- Separates two in-line stages of an air cylinder; 3,000 a year.
- Datum: the rear joint face; forward is positive. The front joint face is at +21 mm.
- A 54 mm square barrel with a 40 mm bore, 1.2 mm lead-in and two switch slots in every side but the top sits at each end.
- An 11.95 mm rod passes through and slides 40.5 mm forward. Drawn in, its cross hole, which feeds the front chamber, is at +11.8 mm and its flats span +8.8 to +14.8 mm. No seal may touch them.
- Rod seal: for a groove 18 mm across and 4.15 mm wide.
- Cushions, 22 to 28 mm across, land at −3.5 and +24.5 mm with about 3 kN.
- Four M6 studs on a 38 mm square.
- Return air passes 24 mm from the axis, 25° from the top, to the right as seen from the front.
- The front chamber sees 10 bar. The rear one must breathe dusty workshop air.

The rod's cross hole and flats decide the inside. The seal has to sit behind +8.8 mm, so its groove runs from 2.35 to 6.5 mm. In front of it a 16 mm well opens to the front chamber, leaving about 2 mm all round the rod for air from the cross hole. Behind the groove the bore is 12.4 mm, clear of the rod, which the plate does not guide.

A 3.5 mm spigot on each side centres a barrel and carries an O-ring; its end is the cushion's landing face. The return air gets a straight 3 mm hole with an O-ring recess at both joints.

For breathing, a drilling from the rear spigot meets one from the left side, between the switch slots, where a 5 mm porous filter is pressed in.

It is sawn from solid extruded 6063 bar with the outline and slots in it, then turned, drilled and anodised.

CAD program (FreeCAD, mm):

```python
"""Intermediate plate."""

import FreeCAD as App
import Part
from FreeCAD import Vector
from math import cos, isclose, radians, sin, tan

BORE = 40
COVER_SIZE = 54.5
SIDE_FLAT, SIDE_R, CORNER_R = 18, 20, 1  # the sides curve in beyond the flat
SLOT_PITCH, SLOT_FLOOR, SLOT_LIP, SLOT_R = 15, 21.7, 25.2, 0.4  # for T-slot proximity switches, 6.1 x 5
COVER_SLOT = (5.6, 7)
PLATE_L = 21
SCREW_PITCH = 38
STUD_HOLE = 6.4
SPIGOT_D, SPIGOT_L, EDGE, FINE_EDGE = BORE - 0.08, 3.5, 0.3, 0.2
GLAND_D = 37.6
GLAND_AT = 0.7
GLAND_W = 1.85
AIR_ANGLE = 25
AIR_D = 3
CHANNEL_R = 24
RECESS_D = 7
RECESS_DEPTH = 1.2
WELL_D, WELL_DEPTH, PLATE_BORE = 16, 18, 12.4
MID_GROOVE_D, MID_GROOVE_W = 18, 4.15
VENT_R = 15
FILTER_D = 5
FILTER_SEAT = 4
AXIS_H = COVER_SIZE / 2
MID_GROOVE_Z = PLATE_L + SPIGOT_L - WELL_DEPTH - MID_GROOVE_W
POINT = tan(radians(31)) / 2  # length of a drill's point for each mm of its diameter


def polar(r, angle=AIR_ANGLE):
    return r * sin(radians(angle)), r * cos(radians(angle))


CORNERS = [(sx * SCREW_PITCH / 2, sy * SCREW_PITCH / 2) for sx, sy in ((-1, 1), (1, 1), (1, -1), (-1, -1))]
CHANNEL = polar(CHANNEL_R)


def turned(points):
    """Revolves an outline of (diameter, z) points about z."""
    outline = [Vector(d / 2, 0, z) for d, z in points]
    face = Part.Face(Part.makePolygon(outline + outline[:1]))
    return face.revolve(Vector(0, 0, 0), Vector(0, 0, 1), 360)


def bar(x, y, width, height, length):
    """A box standing on z = 0, centred on (x, y)."""
    return Part.makeBox(width, height, length, Vector(x - width / 2, y - height / 2, 0))


def upright_edges(shape):
    return [e for e in shape.Edges if abs(e.tangentAt(e.FirstParameter).z) > 0.999]


def outer_body(size, slot, length):
    """The extruded outline: plain on top, two sensor slots in each other side."""
    mouth, inside = slot
    depth = SLOT_LIP - SLOT_FLOOR
    body = bar(0, 0, size, 2 * (SIDE_FLAT + SIDE_R), length)
    body = body.makeFillet(SIDE_R, upright_edges(body))
    body = body.common(bar(0, 0, 2 * size, size, length))
    body = body.makeFillet(CORNER_R, [e for e in upright_edges(body) if abs(e.CenterOfMass.y) > SLOT_LIP])

    slots = []
    for y in (-SLOT_PITCH / 2, SLOT_PITCH / 2):
        pocket = bar(SLOT_FLOOR + depth / 2, y, depth, inside, length)
        pocket = pocket.makeFillet(SLOT_R / 2, upright_edges(pocket))
        slots.append(pocket.fuse(bar(size / 2, y, 2 * depth, mouth, length)).removeSplitter())
    for angle in (180, 270, 0):
        body = body.cut([s.rotated(Vector(0, 0, 0), Vector(0, 0, 1), angle) for s in slots])
    body = body.removeSplitter()

    def is_lip(edge):
        c = edge.CenterOfMass
        return isclose(abs(2 * min(abs(c.x), abs(c.y)) - SLOT_PITCH), mouth, abs_tol=1e-5)

    return body.makeFillet(SLOT_R, [e for e in upright_edges(body) if is_lip(e)])


def spigot(z, way):
    """A spigot, with the groove for its O-ring, on the face at z."""
    steps = [(0, 0), (SPIGOT_D, 0), (SPIGOT_D, GLAND_AT), (GLAND_D, GLAND_AT), (GLAND_D, GLAND_AT + GLAND_W),
             (SPIGOT_D, GLAND_AT + GLAND_W), (SPIGOT_D, SPIGOT_L - FINE_EDGE), (SPIGOT_D - 2 * FINE_EDGE, SPIGOT_L), (0, SPIGOT_L)]
    return turned([(d, z + way * h) for d, h in steps])


top, groove = PLATE_L + SPIGOT_L, MID_GROOVE_Z
well = turned([(0, -SPIGOT_L), (PLATE_BORE, -SPIGOT_L), (PLATE_BORE, groove), (MID_GROOVE_D, groove),
               (MID_GROOVE_D, groove + MID_GROOVE_W), (WELL_D, groove + MID_GROOVE_W), (WELL_D, top - EDGE),
               (WELL_D + 2 * EDGE, top), (0, top)])

plate = outer_body(COVER_SIZE, COVER_SLOT, PLATE_L)
plate = plate.fuse(spigot(0, -1)).fuse(spigot(PLATE_L, 1)).removeSplitter()
plate = plate.cut(well)

# Stud holes, and the air channel with a recess at each end
plate = plate.cut([Part.makeCylinder(STUD_HOLE / 2, PLATE_L, Vector(x, y, 0)) for x, y in CORNERS])
plate = plate.cut(Part.makeCylinder(AIR_D / 2, PLATE_L, Vector(*CHANNEL, 0)))
for z in (PLATE_L - RECESS_DEPTH, 0):
    plate = plate.cut(Part.makeCylinder(RECESS_D / 2, RECESS_DEPTH, Vector(*CHANNEL, z)))

# The vent of the chamber ahead of the rear piston
vent = turned([(0, -SPIGOT_L), (AIR_D, -SPIGOT_L), (AIR_D, PLATE_L / 2), (0, PLATE_L / 2 + POINT * AIR_D)])
port = turned([(0, 0), (FILTER_D + 2 * EDGE, 0), (FILTER_D, EDGE), (FILTER_D, FILTER_SEAT),
               (AIR_D, FILTER_SEAT + POINT * (FILTER_D - AIR_D)), (AIR_D, AXIS_H - VENT_R),
               (0, AXIS_H - VENT_R + POINT * AIR_D)])
vent.translate(Vector(-VENT_R, 0, 0))
port.Placement = App.Placement(Vector(-AXIS_H, 0, PLATE_L / 2), App.Rotation(Vector(0, 1, 0), 90))
plate = plate.cut(vent).cut(port)

result = plate.removeSplitter()
Part.show(result)
```
